In a small gripper, one air supply has to reach two fingers, and the front finger's slide needs a guide. This block does both. Datum: back face, underside, pilot line (x right, z up; mm).
- It stands on a plate with a 10 mm H7 hole at (0, 12), a 3 mm dowel at (-12, 29), and M3 screws from behind at (2, 3) and (-5.5, 29).
- Air at -70 to +120 kPa: M5 supply on top; M5 outlets to the left and, through the 10 mm hole, to the back; one spare M3 outlet in front.
- A slotted blade, 7 mm thick and 9.8 high, runs front to back on the left side at z 7.5. One M4 bolt from the left clamps it with 2500 N. Drawn out, it must swing 30 degrees down and stop at both ends, against 2.6 N m.
- A stop pad sits in front on M2.5 screws at (-7.2, 16.5) and (-3.7, 11.6).
- 600 a year.

Crossing airways and a guide in one piece mean drilling from five sides, so this is milled 6061-T6, 22 by 34 by 10 mm. One 2.5 mm gallery comes down from the supply and meets the side, front and back outlets, all drilled straight from their own ports, so nothing needs plugging but the spare.

The groove is 10 mm wide and 5 deep. The 7 mm blade stands 2 mm proud, so the bolt always clamps the blade and never the block. The flanks are parallel at the waist and open by 30 degrees toward opposite corners; their flat and sloped parts are the two stops. The M4 thread is 9.5 mm deep from the groove's floor.

The back outlet runs through a raised boss, 3 mm long, that is also the pilot. The dowel enters a slot of 3.04 by 5 mm that points at the pilot, so it only sets the angle and small errors in spacing don't matter.

The model, in FreeCAD:

```python
"""Splitter block."""

import math

import FreeCAD as App
import Part
from FreeCAD import Vector

RIGHT = Vector(1, 0, 0)
LEFT = Vector(-1, 0, 0)
BACK = Vector(0, 1, 0)
FRONT = Vector(0, -1, 0)
UP = Vector(0, 0, 1)
EDGE = 0.5
LEAD_IN = 0.3
PITCH = {1.6: 0.35, 2.5: 0.45, 3: 0.5, 4: 0.7, 5: 0.8}
RUN_OUT = 2  # pitches drilled beyond a blind thread
DOWEL_D = 3
DOWEL_L = 8
DOWEL_DEPTH = 5
DOWEL_SEAT = DOWEL_L - DOWEL_DEPTH + 0.3
PORT = 5
PORT_DEPTH = 4.8
AIRWAY = 2.5
SWING = 30  # degrees that the front slide, drawn out, swings down about its bolt: this brings the two tips level
SPLITTER_LEFT, SPLITTER_RIGHT, SPLITTER_T, SPLITTER_H = -16, 6, 10, 34
CLAMP_Z, CLAMP_THREAD, GROOVE_DEPTH, GROOVE_W = 7.5, 9.5, 5, 10  # the groove guides the front slide
SPLITTER_MID = -SPLITTER_T / 2
GROOVE_X = SPLITTER_LEFT + GROOVE_DEPTH
SWING_SLOPE, GROOVE_WAIST = math.tan(math.radians(SWING)), GROOVE_W / 2 * math.tan(math.radians(SWING / 2))
GROOVE_REACH, GROOVE_LIP = 10, 1.8
GROOVE_FLANKS = [(-GROOVE_REACH, GROOVE_W / 2, 3.2), (-GROOVE_WAIST, GROOVE_W / 2, 0),
                 (GROOVE_REACH, GROOVE_W / 2 + (GROOVE_REACH + GROOVE_WAIST) * SWING_SLOPE, 3.2), (GROOVE_REACH, -GROOVE_W / 2, 3.2),
                 (GROOVE_WAIST, -GROOVE_W / 2, 0), (-GROOVE_LIP, -GROOVE_W / 2 - (GROOVE_LIP + GROOVE_WAIST) * SWING_SLOPE, 0),
                 (-GROOVE_LIP, -CLAMP_Z - 4, 3.2), (-GROOVE_REACH, -CLAMP_Z - 4, 3.2)]  # they stop the blade level and swung down
GROOVE = [(SPLITTER_MID + y, CLAMP_Z + z, radius) for y, z, radius in GROOVE_FLANKS]
CROSS_Z, SIDE_PORT_Z = 12, 21
PILOT_D, PILOT_L, PILOT_PLAY = 10, 3, 0.04  # round the back outlet; it enters an H7 hole in the centre plate
SPLITTER_DOWEL = (-12, 29)  # the pilot locates the block; the dowel, in a slot that points at the pilot, only clocks it
SPLITTER_SLOT_TURN = math.degrees(math.atan2(SPLITTER_DOWEL[1] - CROSS_Z, SPLITTER_DOWEL[0]))
PLUG_Z = 29
PLUG = 3
SPLITTER_SCREWS, SPLITTER_THREAD = [(2, 3), (-5.5, 29)], 7
SPLITTER_OUTLINE = [(SPLITTER_LEFT, 0, 1.5), (SPLITTER_RIGHT, 0, 1.5), (SPLITTER_RIGHT, SPLITTER_H, 1), (SPLITTER_LEFT, SPLITTER_H, 1)]
PAD_SCREWS, PAD_THREAD = [(-7.2, 16.5), (-3.7, 11.6)], 5
CLOCKING_L, CLOCKING_W = DOWEL_D + 2, DOWEL_D + 0.04


def outline(corners, origin, u_way, v_way):
    """A face through corners (u, v, radius)."""
    points = [origin + u_way * u + v_way * v for u, v, radius in corners]
    starts, ends, arcs = [], [], []
    for i, point in enumerate(points):
        radius = corners[i][2]
        before = (points[i - 1] - point).normalize()
        after = (points[(i + 1) % len(points)] - point).normalize()
        half = before.getAngle(after) / 2
        reach = radius / math.tan(half)
        starts.append(point + before * reach)
        ends.append(point + after * reach)
        if radius:
            middle = point + (before + after).normalize() * (radius / math.sin(half) - radius)
            arcs.append(Part.Arc(starts[i], middle, ends[i]).toShape())
        else:
            arcs.append(None)
    edges = []
    for i, arc in enumerate(arcs):
        edges.append(Part.LineSegment(ends[i - 1], starts[i]).toShape())
        if arc:
            edges.append(arc)
    return Part.Face(Part.Wire(edges))


def slot(centre, length, width, turn):
    """An upright slot face, turned from x towards z."""
    a, r = (length - width) / 2, width / 2
    edges = [
        Part.LineSegment(centre + Vector(-a, 0, -r), centre + Vector(a, 0, -r)).toShape(),
        Part.Arc(centre + Vector(a, 0, -r), centre + Vector(a + r, 0, 0), centre + Vector(a, 0, r)).toShape(),
        Part.LineSegment(centre + Vector(a, 0, r), centre + Vector(-a, 0, r)).toShape(),
        Part.Arc(centre + Vector(-a, 0, r), centre + Vector(-a - r, 0, 0), centre + Vector(-a, 0, -r)).toShape(),
    ]
    face = Part.Face(Part.Wire(edges))
    face.rotate(centre, FRONT, turn)
    return face


def at_y(y, points):
    return [Vector(x, y, z) for x, z in points]


def drilled(part, way, point, diameter, depth):
    """The part with a hole in a face that looks that way."""
    return part.cut(Part.makeCylinder(diameter / 2, depth, point - way * depth, way))


def tapped(part, way, point, size, depth):
    part = drilled(part, way, point, size, depth)
    return drilled(part, way, point, size - PITCH[size], depth + RUN_OUT * PITCH[size])


def chamfered(part, way, point, diameter, edge=LEAD_IN):
    """The part with a countersunk hole right through."""
    part = drilled(part, way, point, diameter, part.BoundBox.DiagonalLength)
    radius = diameter / 2 + edge
    return part.cut(Part.makeCone(radius, 0, radius, point, way * -1))


def rim(part, way):
    """The outer edges of the face that lies furthest that way."""
    return max(part.Faces, key=lambda face: face.CenterOfMass.dot(way)).OuterWire.Edges


block = outline(SPLITTER_OUTLINE, Vector(0, 0, 0), RIGHT, UP).extrude(FRONT * SPLITTER_T)
block = block.makeChamfer(EDGE, rim(block, FRONT))
pilot = Part.makeCylinder((PILOT_D - PILOT_PLAY) / 2, PILOT_L, Vector(0, 0, CROSS_Z), BACK)
block = block.fuse(pilot).removeSplitter()
block = block.makeChamfer(LEAD_IN, rim(block, BACK))
block = block.cut(outline(GROOVE, Vector(GROOVE_X, 0, 0), BACK, UP).extrude(LEFT * GROOVE_DEPTH))
block = drilled(block, LEFT, Vector(GROOVE_X, SPLITTER_MID, CLAMP_Z), 4, CLAMP_THREAD)
block = chamfered(block, RIGHT, Vector(SPLITTER_RIGHT, SPLITTER_MID, CLAMP_Z), 4 - PITCH[4])

# inlet and gallery
inlet = Vector(0, SPLITTER_MID, SPLITTER_H)
block = tapped(block, UP, inlet, PORT, PORT_DEPTH)
block = drilled(block, UP, inlet, AIRWAY, SPLITTER_H - CROSS_Z)

# spare outlet
block = drilled(block, FRONT, Vector(0, -SPLITTER_T, PLUG_Z), PLUG, SPLITTER_T / 2)

# outlet to the front holder
side_port = Vector(SPLITTER_LEFT, SPLITTER_MID, SIDE_PORT_Z)
block = tapped(block, LEFT, side_port, PORT, PORT_DEPTH)
block = drilled(block, LEFT, side_port, AIRWAY, -SPLITTER_LEFT)

# outlet to the rear holder
back_port = Vector(0, PILOT_L, CROSS_Z)
block = tapped(block, BACK, back_port, PORT, PORT_DEPTH)
block = drilled(block, BACK, back_port, AIRWAY, PILOT_L - SPLITTER_MID)

dowel = Vector(SPLITTER_DOWEL[0], 0, SPLITTER_DOWEL[1])
block = block.cut(slot(dowel, CLOCKING_L, CLOCKING_W, SPLITTER_SLOT_TURN).extrude(FRONT * DOWEL_SEAT))
slot_rim = [e for e in block.Edges
            if abs(e.CenterOfMass.y) < 1e-4 and (e.CenterOfMass - dowel).Length < CLOCKING_L / 2]
block = block.makeChamfer(LEAD_IN, slot_rim)

for point in at_y(0, SPLITTER_SCREWS):
    block = tapped(block, BACK, point, 3, SPLITTER_THREAD)
for point in at_y(-SPLITTER_T, PAD_SCREWS):
    block = tapped(block, FRONT, point, 2.5, PAD_THREAD)

result = block.removeSplitter()
Part.show(result)
```
